- One side of the low, square pedestal under a palletizing robot.
- Height datum: the upper face of the floor plate, to which the wall is welded.
- The underside of the pedestal's top plate lies 121 mm above it and is welded on too.
- Four walls close a square of 860 mm over the outside. How they meet at the corners is open.
- A 15 mm thick rib is welded to the middle of each wall's outer face, over its full height.
- Cables hang in the middle of the square; none pass through the walls.
- Loads: about 1,100 kg of robot, and an estimated 40 kN m of overturning in any direction.
- The top plate is machined level after welding.
- Needed: 240 a year.

The wall mostly carries push and pull between two plates. Overturning puts 40,000 N m / 0.845 m = 47 kN into opposite walls. Over 845 × 15 mm that is only 3.7 MPa, so S235 is ample.

I make all four walls alike. Each is 860 − 15 = 845 mm long, starts flush at one corner and butts against the next wall at the other. That closes the square without mitres or left and right versions.

The height is the full 121 mm between the plates. Small height errors disappear when the top is machined after welding.

The piece is a plain rectangle, laser cut from 15 mm plate. It has no holes, as nothing passes through it, and is painted with the finished pedestal.

CAD program (FreeCAD, mm):

```python
"""Pedestal wall, drawn lying flat: its height runs along Y, from 0 at the floor plate's upper face."""

import FreeCAD as App
import Part
from FreeCAD import Vector

PLATE = 20
PEDESTAL_SIDE, PEDESTAL_WALL, PEDESTAL_TOP = 860, 15, 160
TOP_SKIM = 1
WALL_HEIGHT = PEDESTAL_TOP + TOP_SKIM - 2 * PLATE

wall = Part.makeBox(PEDESTAL_SIDE - PEDESTAL_WALL, WALL_HEIGHT, PEDESTAL_WALL)

result = wall
Part.show(result)
```
